- Drives the first wrist axis of a painting robot from a long shaft, inside a nylon housing filled with grease.
- z runs along the pinion's axis, towards the shaft.
- Mate: ring gear of 80 teeth, module 1.5, 20°, z = 120 to 132 mm, its axis 75 mm away. Ratio 4:1.
- Two more ring gears, 123 mm across, turn on the mate's axis at z = 135 to 147 and 150 to 162, and must be passed.
- Needle bearing: 20 mm bore, z = 168 to 184. Ball bearing: 15 mm bore, z = 224 to 235; it locates the pinion both ways.
- Shaft joint: 14 mm bore with a keyway for a 5 mm key, from z = 246, 36 mm deep.
- Room round the teeth: 35 mm bore.
- Torque 20 N m rated, 50 N m peak; up to 250 rpm.
- One per robot, 300 a year.

Teeth and shaft are one piece of 42CrMo4, since a bored pinion of 20 teeth would leave little metal under its roots. It is turned and hobbed, its teeth hardened and its journals ground.

The teeth run from z = 119 to 133, 1 mm past the mate on both sides. Behind them the neck drops to 23 mm, which passes the other two gears with 2 mm to spare.

The teeth overhang the needle bearing, so bending decides the shaft. The peak tooth force is 50 / 0.015 = 3,333 N, or 3,547 N square to the flank. At the bearing's middle, 50 mm away, the 20 mm journal sees 226 MPa.

The tooth root sees 3,333 / (12 × 1.5 × 0.32) = 580 MPa at peak and 231 MPa at rated torque. Life under frequent peaks is to be tested.

A shoulder and a circlip groove hold the ball bearing. The 14 mm end carries a keyway 25 mm long.

CAD program (CadQuery, mm):

```python
"""Roll pinion."""

import math
import cadquery as cq

FOREARM = 1400


def polar(r, angle):
    return r * math.cos(math.radians(angle)), r * math.sin(math.radians(angle))


MODULE, PRESSURE_ANGLE = 1.5, 20  # all spur gears
WRIST_BACKLASH = 0.12
FIT = 0.015


def involute(pitch_r, r):
    """The angle by which a flank at radius r lies back from where it crosses the pitch circle."""
    base_r = pitch_r * math.cos(math.radians(PRESSURE_ANGLE))
    a, b = (math.acos(min(base_r / v, 1)) for v in (r, pitch_r))
    return math.tan(a) - a - math.tan(b) + b


def tip_r(teeth):
    return MODULE * (teeth / 2 + 1)


def spur_gear(teeth, z0, z1, backlash):
    pitch_r = MODULE * teeth / 2
    half = (math.pi * MODULE - backlash) / 4 / pitch_r
    flank = [
        (r, math.degrees(half - involute(pitch_r, r) + flare / r))
        for r, flare in ((pitch_r - 1.25 * MODULE, 0.15), (pitch_r - 0.8 * MODULE, 0), (pitch_r, 0), (tip_r(teeth), 0))
    ]
    rim = cq.Workplane("XY", origin=(0, 0, z0))
    for k in range(teeth):
        a = k * 360 / teeth
        p = [polar(r, a - w) for r, w in flank] + [polar(r, a + w) for r, w in reversed(flank)]
        rim = rim.lineTo(*p[0]) if k else rim.moveTo(*p[0])
        rim = (
            rim.lineTo(*p[1])
            .threePointArc(p[2], p[3])
            .lineTo(*p[4])
            .threePointArc(p[5], p[6])
            .lineTo(*p[7])
        )
    return rim.close().extrude(z1 - z0)


def key_slot(shaft, key, z0, z1):
    return (
        cq.Workplane("YZ", origin=(shaft / 2 - key / 2 - 0.5, 0, 0))
        .center(0, (z0 + z1) / 2)
        .slot2D(z1 - z0, key, 90)
        .extrude(key)
    )


FOREARM_END = 1160
WRIST_PINION = 20
STUB = 14
STUB_END = 278
STUB_CHAMFER = 1
STUB_KEY = 5
HOUSING_BACK = FOREARM - FOREARM_END
GEAR_ROOM_END = 168
GEAR_PLANE, GEAR_WIDTH = 120, 12
NEEDLE_BEARING = dict(bore=20, width=16, z=GEAR_ROOM_END)
BALL_BEARING = dict(bore=15, width=11, z=HOUSING_BACK - 16)
NEEDLE_END, CLIP_FACE = (b["z"] + b["width"] for b in (NEEDLE_BEARING, BALL_BEARING))
NEEDLE_JOURNAL_R, JOURNAL_R = (b["bore"] / 2 + 0.006 for b in (NEEDLE_BEARING, BALL_BEARING))  # m5
SHAFT_CLIP = dict(groove=14.3, slot=1.1)  # DIN 471 15 x 1
PINION_NECK_R = 11.5
PINION_WAIST_R = 9.75
PINION_KEY = (250, 275)


def pinion_shaft(z0):
    groove, edge = SHAFT_CLIP["groove"] / 2, CLIP_FACE + SHAFT_CLIP["slot"]
    stub_r = STUB / 2 - FIT
    profile = [
        (0, z0),
        (PINION_NECK_R, z0),
        (PINION_NECK_R, GEAR_ROOM_END),
        (NEEDLE_JOURNAL_R, GEAR_ROOM_END),
        (NEEDLE_JOURNAL_R, NEEDLE_END),
        (PINION_WAIST_R, NEEDLE_END + 2),
        (PINION_WAIST_R, BALL_BEARING["z"]),
        (JOURNAL_R, BALL_BEARING["z"]),
        (JOURNAL_R, CLIP_FACE),
        (groove, CLIP_FACE),
        (groove, edge),
        (JOURNAL_R, edge),
        (JOURNAL_R, edge + 2),
        (stub_r, edge + 2.5),
        (stub_r, STUB_END - STUB_CHAMFER),
        (stub_r - STUB_CHAMFER, STUB_END),
        (0, STUB_END),
    ]
    return cq.Workplane("XZ").polyline(profile).close().revolve(360, (0, 0), (0, 1))


teeth_start, teeth_end = GEAR_PLANE - 1, GEAR_PLANE + GEAR_WIDTH + 1

result = (
    spur_gear(WRIST_PINION, teeth_start, teeth_end, WRIST_BACKLASH)
    .union(pinion_shaft(teeth_end))
    .cut(key_slot(STUB, STUB_KEY, *PINION_KEY))
)
```
